- Covers an open bin for dry farm supplies, carried beside the seat of a field machine.
- Datum: the middle of the bin's rim.
- The rim is 410 × 320 mm outside, with 60 mm corner radii and a 3 mm wall. Below it the bin's sides taper inward by 6°.
- Rain and spray must run off outside the bin. The contents may be heaped 15 mm above the rim.
- The user lifts it off with one gloved hand, many times a day. It must find its place again without care.
- Room around the rim: 25 mm on every side, and 50 mm above.
- Sun, fertiliser dust, engine vibration.
- Two per machine, in different colours: 200 a year.

A lid that is opened all day should have nothing to latch or align. I give it a skirt that slopes at 20°. The inside of the slope settles on the rim's outer edge, so the lid centres itself and play cannot build up.

It is 428 × 338 mm at the skirt's foot and 36 mm high. The skirt hangs about 16 mm below the rim, so water drips outside, and the roof leaves 17 mm for heaped contents. The corners follow the bin's at 66 mm, and the top edge is rounded by 16 mm.

HDPE withstands fertiliser and knocks. Plain HDPE turns brittle in the sun, so the sheet must be a UV-stabilised grade in both colours. It is thermoformed from 3.8 mm sheet to about 3 mm; the steep draft releases easily, and one mould serves both colours.

The weak spot is that only its weight holds it. On a trailer at road speed it could blow off, and the user should strap it down.

CAD program (build123d, mm):

```python
"""Bin lid, as it lies on the bin; the origin is 2 mm below the middle of the bin's rim."""

import math
from build123d import *

DRAFT = 2
SKIN = 3
CUT = Mode.SUBTRACT


def cos(angle):
    return math.cos(math.radians(angle))


def outline(points, r=0):
    with BuildSketch() as sketch:
        area = sum(a[0] * b[1] - a[1] * b[0] for a, b in zip(points, [*points[1:], points[0]]))
        Polygon(*(points if area > 0 else points[::-1]), align=None)
        if r:
            fillet(sketch.vertices(), r)
    return sketch.sketch


def oblong(x0, x1, y0, y1, r=0):
    return outline([(x0, y0), (x1, y0), (x1, y1), (x0, y1)], r)


def drafted(sketch, z0, z1, draft=DRAFT, r=0, plane=Plane.XY, mode=Mode.ADD):
    """An extrusion that narrows from z0 to z1, where its edge is rounded."""
    face = Plane.XY.offset(z0) * sketch.face()
    with BuildPart() as lump:
        extrude(face if face.normal_at().Z * (z1 - z0) > 0 else -face, abs(z1 - z0) + 1, taper=draft)
        split(bisect_by=Plane.XY.offset(z1), keep=Keep.BOTTOM if z1 > z0 else Keep.TOP)
        if r:
            fillet(lump.edges().group_by(Axis.Z)[-1 if z1 > z0 else 0], r)
    add(plane * lump.part, mode=mode)


def basin(x0, x1, y0, y1, z0, z1, corner, edge, draft, wall=0):
    """A formed shape that stands on z0; with a wall, the room inside it."""
    side = wall / cos(draft)
    with BuildPart() as p:
        drafted(oblong(x0 + side, x1 - side, y0 + side, y1 - side, corner - side), z0, z1 - wall, draft, edge - wall)
    return p.part


def formed(sizes, wall):
    add(basin(*sizes))
    add(basin(*sizes, wall), mode=CUT)


BIN_LID = (-214, 214, -169, 169, -14, 22, 66, 16, 20)

with BuildPart() as p:
    formed(BIN_LID, SKIN)

result = p.part
```
